Fingers alone must tighten this part to seal a syringe's needle. The needle is 0.7 mm thick and has a collar fixed on it, whose head is 3.8 mm in diameter and 1 mm thick. The part pushes that head rearwards with about 100 N, for a turning effort near 100 N mm.

It screws on a fitting with an external M5 x 0.5 thread. Taking the fitting's shoulder as datum, the thread runs from 0.9 to 2.7 mm in front of it. When the seal is tight, the front of the collar's head is 4.7 mm in front of the shoulder. The part must then still have some travel left before it meets the shoulder. The needle stands 51.6 mm out of the head, and 51 mm of it has to remain free. It is washed in acetone, ethanol and water. Annual need: 2,000.

Needle length fixes the front wall: of 51.6 mm, 51 must stay free, so the wall is 0.6 mm. Under 100 N from the collar's head it bends at its rim with about 100 x 0.7 / (π x 4.5 x 0.06) = 83 MPa, which steel bears easily.

I turn it from 303 bar, which cuts and threads cleanly and stands the solvents. Inside, 0.8 mm of plain 4.5 mm bore behind the wall takes most of the collar's head and gives the tap room to run out. The M5 thread follows to the rear end and covers all 1.8 mm of the fitting's thread.

At 4.8 mm long, the nut stops 0.5 mm short of the shoulder when the seal is tight; that is the travel in hand. The outside is 7.4 mm with chamfered ends. A diamond knurl 0.15 mm deep gives wet fingers their grip. The needle passes through a 2.4 mm hole.

The model, in build123d:

```python
"""Needle nut. With a diamond knurl.

Its front face lies at z = 0, and z runs rearwards. With the seal tight, the fitting's shoulder is at z = 5.3.
"""

from math import radians, tan
from build123d import *

BORE = 0.73  # of the syringe's barrel, not of the nut
ZERO_X = -1
MOUTH_D = 1.8
MOUTH_L = 0.9
NEEDLE_D = 0.7
HUB_D = 8.6
HUB_L = 4.8
HUB_WALL = 1
HUB_NOSE = 2.7
HUB_BORE = 2.45
HUB_SOCKET = 7.54
NUT_D = 7.4
NUT_L = 4.8
NUT_WALL = 0.6
NUT_HOLE = 2.4
NUT_THREAD, NUT_PITCH, RELIEF, TAP_ROOM = 5, 0.5, 0.9, 0.8
KNURL_TEETH, KNURL_ROWS, KNURL_STEP, KNURL_DEPTH = 20, 7, 0.55, 0.15
FERRULE_D, FERRULE_L, FERRULE_HOLE = 2.44, 2.54, NEEDLE_D
COLLAR_D, COLLAR_L, COLLAR_HOLE, COLLAR_HEAD_D, COLLAR_HEAD_L = 2.4, 3.2, 0.75, 3.8, 1
TIP_D, TIP_WAIST, TIP_LAND, TIP_L, TIP_HOLE, TIP_FLOOR = 0.76, 0.7, 0.3, 2.4, 0.45, 0.5
ROD_D, STUB_L, WAIST_D, WAIST_L, WAISTS = 0.7, TIP_L - TIP_FLOOR, 0.35, 0.4, (0.4, 1.1)
BUTTON_X, BUTTON_D, BUTTON_T, STEM_D, STEM_L = 90, 7.4, 2.5, 1.8, 4
ROD_L = BUTTON_X - ZERO_X - TIP_FLOOR
NOSE_D, NOSE_L, SPIGOT_D, SPIGOT_L, NOSE_BORE = 11.6, 3.5, 9.9, 3, 8.7
COLLET_R = 4.75
COLLET_CONE = 18
WHEEL_D = 12.8
WHEEL_W = 5
AXLE = 1.5
TYRE_SEAT, RIM_GAP = (4.05, 0.8), (4.75, 1.4)
STOP_Y = 3.7
STOP_STEM = 3
STOP_D = 4.4
STOP_L = 3
STOP_TRAVEL = 2.45
GUIDE_Y = (7, 10.1)
RETAINER_GROOVE = 2.3
RETAINER_T = 0.6
STOP_HEAD = GUIDE_Y[0] + STOP_TRAVEL - STOP_Y
TURNED = {  # half sections as (r, z); only "nut" shapes this part, the rest are other parts of the product
    "hub": [(HUB_BORE / 2, -HUB_NOSE), (NUT_THREAD / 2 - 0.3, -HUB_NOSE), (NUT_THREAD / 2, 0.3 - HUB_NOSE), (NUT_THREAD / 2, -RELIEF), (2.15, -RELIEF), (2.15, 0),
            (HUB_D / 2 - 0.3, 0), (HUB_D / 2, 0.3), (HUB_D / 2, HUB_L), (HUB_SOCKET / 2, HUB_L), (HUB_SOCKET / 2, HUB_WALL), (HUB_BORE / 2, HUB_WALL)],
    "nut": [(NUT_HOLE / 2, 0), (NUT_D / 2 - 0.3, 0), (NUT_D / 2, 0.3), (NUT_D / 2, NUT_L - 0.3), (NUT_D / 2 - 0.3, NUT_L), (NUT_THREAD / 2, NUT_L), (NUT_THREAD / 2, NUT_WALL + TAP_ROOM),
            ((NUT_THREAD - NUT_PITCH) / 2, NUT_WALL + TAP_ROOM), ((NUT_THREAD - NUT_PITCH) / 2, NUT_WALL), (NUT_HOLE / 2, NUT_WALL)],
    "collar": [(COLLAR_HOLE / 2, COLLAR_L), (COLLAR_D / 2, COLLAR_L), (COLLAR_D / 2, COLLAR_HEAD_L), (COLLAR_HEAD_D / 2, COLLAR_HEAD_L), (COLLAR_HEAD_D / 2, 0), (COLLAR_HOLE / 2, 0)],
    "ferrule": [(FERRULE_HOLE / 2, 0.7), ((MOUTH_D - (MOUTH_D - BORE) * 0.7 / MOUTH_L) / 2, 0.7), (MOUTH_D / 2, 0), (FERRULE_D / 2, 0), (FERRULE_D / 2, -FERRULE_L), (FERRULE_HOLE / 2, -FERRULE_L)],
    "tip": [(0, 0), (TIP_WAIST / 2, 0), (TIP_D / 2, 0.1), (TIP_D / 2, 0.1 + TIP_LAND), (TIP_WAIST / 2, 0.2 + TIP_LAND), (TIP_WAIST / 2, TIP_L - 0.2 - TIP_LAND),
            (TIP_D / 2, TIP_L - 0.1 - TIP_LAND), (TIP_D / 2, TIP_L - 0.1), (TIP_WAIST / 2, TIP_L), (TIP_HOLE / 2, TIP_L), (TIP_HOLE / 2, TIP_FLOOR), (0, TIP_FLOOR)],
    "rod": [(0, 0), (TIP_HOLE / 2 - 0.04, 0), (TIP_HOLE / 2, 0.1),
            *[(d / 2, z + dz) for z in WAISTS for d, dz in ((TIP_HOLE, 0), (WAIST_D, 0), (WAIST_D, WAIST_L), (TIP_HOLE, WAIST_L))], (TIP_HOLE / 2, STUB_L), (ROD_D / 2, STUB_L), (ROD_D / 2, ROD_L), (0, ROD_L)],
    "button": [(ROD_D / 2, -STEM_L), (STEM_D / 2, -STEM_L), (STEM_D / 2, 0), (BUTTON_D / 2 - 0.2, 0), (BUTTON_D / 2, 0.2), (BUTTON_D / 2, BUTTON_T),
               (0, BUTTON_T), (0, 0), (ROD_D / 2, 0)],
    "nose": [(COLLET_R - 0.5 * tan(radians(COLLET_CONE)), 0), (NOSE_D / 2 - 0.3, 0), (NOSE_D / 2, 0.3), (NOSE_D / 2, NOSE_L), (SPIGOT_D / 2 + 0.03, NOSE_L),
             (SPIGOT_D / 2 + 0.03, NOSE_L + SPIGOT_L), (NOSE_BORE / 2, NOSE_L + SPIGOT_L), (NOSE_BORE / 2, (COLLET_R - NOSE_BORE / 2) / tan(radians(COLLET_CONE)) - 0.5)],
    "stop": [(0, -1.8), (STOP_STEM / 2 - 0.3, -1.8), (STOP_STEM / 2, -1.5), (STOP_STEM / 2, -0.05), (RETAINER_GROOVE / 2, -0.05), (RETAINER_GROOVE / 2, RETAINER_T),
             (STOP_STEM / 2, RETAINER_T), (STOP_STEM / 2, STOP_HEAD), (STOP_D / 2, STOP_HEAD), (STOP_D / 2, STOP_HEAD + STOP_L - 0.5), (STOP_D / 2 - 0.5, STOP_HEAD + STOP_L), (0, STOP_HEAD + STOP_L)],
    "wheel": [(r, side * z) for side in (1, -1)
              for r, z in [(AXLE / 2, WHEEL_W / 2), (WHEEL_D / 2, WHEEL_W / 2), (WHEEL_D / 2, RIM_GAP[1]), RIM_GAP, (RIM_GAP[0], TYRE_SEAT[1]), TYRE_SEAT][::side]],
}


def revolved(section):
    with BuildPart() as part:
        with BuildSketch(Plane.XZ):
            Polygon(*section, align=None)
        revolve(axis=Axis.Z)
    return part.part


r, a = NUT_D / 2, KNURL_STEP - 0.05
pit = Solid.make_loft([Wire.make_polygon([(r, -a, 0), (r, 0, -a), (r, a, 0), (r, 0, a)]), Vertex(r - KNURL_DEPTH, 0, 0)], True)
with BuildPart() as nut:
    add(revolved(TURNED["nut"]))
    add([Pos(0, 0, NUT_L / 2 + KNURL_STEP * (row - KNURL_ROWS // 2)) * Rot(0, 0, 360 / KNURL_TEETH * (k + row / 2)) * pit
         for row in range(KNURL_ROWS) for k in range(KNURL_TEETH)], mode=Mode.SUBTRACT)

result = nut.part
```
